- **Job:** the moving jaw of a miniature vise. A screw pulls it along a rail against the work.
- **Datum:** x backward from the fixed jaw's face, z up from the plate under the rail.
- **Fixed jaw:** face 36 mm wide, from z 22 to 30.5. The two faces must meet when closed.
- **Rail:** T-section from x 11 to x 50. Neck 8 mm wide; flange 15 mm wide, z 3.3 to 6.3, with R1 on its lower edges. The neck has R0.8 where it meets plate and flange. The plate is 25 mm wide and ends with the rail. From the middle outward, the plate falls and the flange's underside rises by 1 degree.
- **Screw:** M8 x 1.25, right hand, along x at z 13. It turns in place and ends at x 49.5.
- **Travel:** 25 mm of opening with full hold, 30 mm at most.
- **Load:** up to 760 N on the face at z 26, which tips the jaw backward.
- **Conditions:** greased, indoors, metal dust. Cheap and light.
- **Quantity:** 100,000 a year.

Tipping is the main problem: 760 N acts 13 mm above the screw. The block is therefore 19.5 mm long, so that the lips hold at the front and the heel presses at the rear. Past 19 mm of opening the heel overhangs the plate's end, and at 25 mm only 13.5 mm of the block still bear. With the lips loaded over their first 5 mm, the arm is then about 11 mm and the lift 760 x 13 / 11 = 900 N. Acting 2 mm from the lips' roots, which are 3.3 mm thick, it bends them with about 100 MPa. A380 yields at about 160 MPa, so they hold.

It is die-cast in aluminium A380, drawn along the screw's axis. The T-slot is cored from both ends, so its head is close at the front and its neck at the rear, with no milling. The casting lies tipped by 1 degree in the die, which lets the sole and lips run parallel to the faces they slide on, at 0.1 mm of play. The lips' roots have R1, since they carry the lift.

The block starts 11.5 mm behind the face and clears the rail's start when closed. Its thread is 10 mm long and fully engaged to 28 mm of opening. Behind it the block is cored out to walls of about 2 mm to save metal. Crossed V-grooves in the face locate thin round work.

The part in CadQuery (millimetres):

```python
"""Sliding jaw."""

from math import radians, tan
import cadquery as cq

DRAFT = 1
DRAFT_BLOCK = 1.5
DRAFT_INSIDE = 3.5
DIE_TILT = 1  # the sliding jaw lies tipped in its die, so that its sole and lips can be parallel
JAW_EDGE_R, ROOT_R, CORNER_R = 0.4, 0.8, 1.2
LAP = 1  # features run this far into each other
THREAD = 8
COUNTERSINK = 8.6
SCREW_Z = 13
JAW_LENGTH, JAW_BOTTOM, JAW_TOP = 12, 22, 30.5
JAW_WIDTH = 36
JAW_Z = (JAW_BOTTOM + JAW_TOP) / 2
GROOVE_DEPTH, PIN_GROOVE_DEPTH = 0.7, 0.5
RAIL_UNDER = 3.3
RAIL_TOP = 6.3
RAIL_WIDTH, RAIL_NECK = 15, 8  # T-section
LIP_ROOT_R = 1  # where the sliding jaw's lips meet its walls, and on the rail's edges that run there
BLOCK_START, BLOCK_END, BLOCK_WIDTH, BLOCK_TOP = 11.5, 31, 18.5, 22
BLEND_END, BLEND_R, BLOCK_THROAT_R = 17, 6, 2
FOOT_WIDTH, FOOT_BOTTOM, FOOT_TOP, FOOT_R, SHOULDER_TOP = 24, -0.8, 9, 2.5, 10.5
GUIDE_PLAY, LIP_BEVEL = 0.1, 0.6  # T-slot: play on each face
NUT_L, RECESS_WALL, RECESS_R = 10, 2.2, 2  # behind its thread the block is cored out down to the slot


def symmetric(*half):
    """The corners of one half, and their mirror images about the v axis."""
    return [*half, *[(-u, v) for u, v in reversed(half)]]


def slope(run, angle=DRAFT):
    """How far a drafted face leans over a run."""
    return run * tan(radians(angle))


def face_grooves(x):
    """The crossed V-grooves in a jaw face at x."""
    across = (
        cq.Workplane("XZ", origin=(x, 0, JAW_Z))
        .polygon(4, 2 * GROOVE_DEPTH)
        .extrude(JAW_WIDTH, both=True)
    )
    upright = (
        cq.Workplane("XY", origin=(x, 0, JAW_BOTTOM))
        .polygon(4, 2 * PIN_GROOVE_DEPTH)
        .extrude(JAW_LENGTH)
    )
    return across.union(upright)


def forward(x, z=0):
    """The plane across the sliding jaw at x, looking toward its face."""
    return cq.Plane(origin=(x, 0, z), xDir=(0, -1, 0), normal=(-1, 0, 0))


def wedge(front, rear, height):
    """A block as long as the jaw's block, with these half widths at its front and rear."""
    return (
        cq.Workplane("XY")
        .polyline([(BLOCK_START, -front), (BLOCK_END, -rear), (BLOCK_END, rear), (BLOCK_START, front)])
        .close()
        .extrude(height)
    )


def slot_head():
    """The wide part of the T-slot. Its floor, the lips, is parallel to the rail's underside; its flanks guide at the front."""
    neck, edge, roof = RAIL_NECK / 2 + GUIDE_PLAY, RAIL_WIDTH / 2 + GUIDE_PLAY, RAIL_TOP + GUIDE_PLAY
    lip, length = RAIL_UNDER - GUIDE_PLAY, BLOCK_END - BLOCK_START
    section = symmetric(
        (neck - LIP_BEVEL, lip - 2 * LIP_BEVEL - slope(neck + LIP_BEVEL)),
        (neck + LIP_BEVEL, lip + slope(neck + LIP_BEVEL)),
        (edge + LAP, lip + slope(edge + LAP)),
        (edge + LAP, roof + LAP),
    )
    side = (
        cq.Workplane("XZ")
        .polyline([
            (BLOCK_START, 0),
            (BLOCK_END, 0),
            (BLOCK_END, roof + slope(length, DRAFT + DIE_TILT)),
            (BLOCK_START, roof),
        ])
        .close()
        .extrude(JAW_WIDTH, both=True)
    )

    def is_corner(e):
        return abs(e.Center().y) > edge and e.Length() > length / 2

    return (
        cq.Workplane("YZ", origin=(BLOCK_START, 0, 0))
        .polyline(section)
        .close()
        .extrude(length)
        .intersect(wedge(edge, edge + slope(length), BLOCK_TOP))
        .intersect(side)
        .edges()
        .filter(lambda e: is_corner(e) and e.Center().z < roof)
        .fillet(LIP_ROOT_R)
        .edges()
        .filter(lambda e: is_corner(e) and e.Center().z > roof)
        .fillet(JAW_EDGE_R)
    )


def slot_neck():
    """The neck of the T-slot and the room under the sole, which is parallel to the plate; the neck's flanks guide at the rear."""
    neck, edge, length = RAIL_NECK / 2 + GUIDE_PLAY, JAW_WIDTH / 2, BLOCK_END - BLOCK_START
    sole = GUIDE_PLAY - slope(neck + LIP_BEVEL)
    section = symmetric(
        (edge, -FOOT_TOP),
        (edge, GUIDE_PLAY - slope(edge)),
        (neck + LIP_BEVEL, sole),
        (neck - LIP_BEVEL, 2 * LIP_BEVEL - sole),
    )
    return (
        cq.Workplane("YZ", origin=(BLOCK_START, 0, 0))
        .polyline(section)
        .close()
        .extrude(length)
        .union(wedge(neck + slope(length), neck, RAIL_UNDER))
    )


def make_sliding_jaw_casting():
    """The jaw as it leaves the die, which opens along the screw and parts where head and block meet."""
    corners = symmetric(
        (FOOT_WIDTH / 2, FOOT_BOTTOM),
        (FOOT_WIDTH / 2, FOOT_TOP),
        (BLOCK_WIDTH / 2, SHOULDER_TOP),
        (BLOCK_WIDTH / 2, JAW_TOP),
    )
    section = (
        cq.Sketch()
        .face(cq.Wire.makePolygon([cq.Vector(u, v, 0) for u, v in corners], close=True))
        .vertices("not(<Y or >Y)")
        .fillet(CORNER_R)
        .reset()
        .vertices("<Y")
        .fillet(FOOT_R)
        .reset()
    )
    fall = slope(BLOCK_END - BLEND_END)
    side = (
        cq.Workplane("XZ")
        .polyline([
            (BLOCK_START, -LAP),
            (BLOCK_END, -LAP),
            (BLOCK_END, BLOCK_TOP - fall),
            (BLEND_END, BLOCK_TOP),
            (BLOCK_START, JAW_TOP - LAP),
        ])
        .close()
        .extrude(JAW_WIDTH, both=True)
        .edges(cq.selectors.NearestToPointSelector((BLEND_END, 0, BLOCK_TOP)))
        .fillet(BLEND_R)
    )

    inner = BLOCK_WIDTH / 2 - RECESS_WALL
    recess_top = BLOCK_TOP - RECESS_WALL
    recess = (
        cq.Workplane(forward(BLOCK_END, (RAIL_UNDER + recess_top) / 2))
        .placeSketch(cq.Sketch().rect(2 * inner, recess_top - RAIL_UNDER).vertices().fillet(RECESS_R).reset())
        .extrude(BLOCK_END - BLOCK_START - NUT_L, taper=DRAFT_INSIDE)
        .faces("<X")
        .edges()
        .fillet(ROOT_R)
    )

    def is_top_edge(e):
        c = e.Center()
        return (
            abs(c.y) > BLOCK_WIDTH / 4
            and c.z > BLOCK_TOP - LAP
            and BLOCK_START + LAP < c.x < BLOCK_END - LAP
        )

    block = (
        cq.Workplane("YZ", origin=(BLOCK_START, 0, 0))
        .placeSketch(section)
        .extrude(BLOCK_END - BLOCK_START, taper=DRAFT_BLOCK)
        .intersect(side)
        .edges()
        .filter(is_top_edge)
        .fillet(CORNER_R)
        .faces(">X")
        .edges()
        .fillet(JAW_EDGE_R)
        .cut(recess)
    )

    head = (
        cq.Workplane(forward(JAW_LENGTH, JAW_Z))
        .placeSketch(cq.Sketch().rect(JAW_WIDTH, JAW_TOP - JAW_BOTTOM).vertices().fillet(CORNER_R).reset())
        .extrude(JAW_LENGTH, taper=DRAFT + DIE_TILT)
        .faces("<X or >X")
        .edges()
        .fillet(JAW_EDGE_R)
    )
    return (
        head.union(block)
        .edges(cq.selectors.NearestToPointSelector((BLOCK_START, 0, JAW_BOTTOM)))
        .fillet(BLOCK_THROAT_R)
        .cut(slot_head())
        .cut(slot_neck())
        .cut(face_grooves(0))
    )


result = (
    make_sliding_jaw_casting()
    .copyWorkplane(cq.Workplane(forward(BLOCK_START, SCREW_Z)))
    .cskHole(THREAD, COUNTERSINK, 90)
)
```
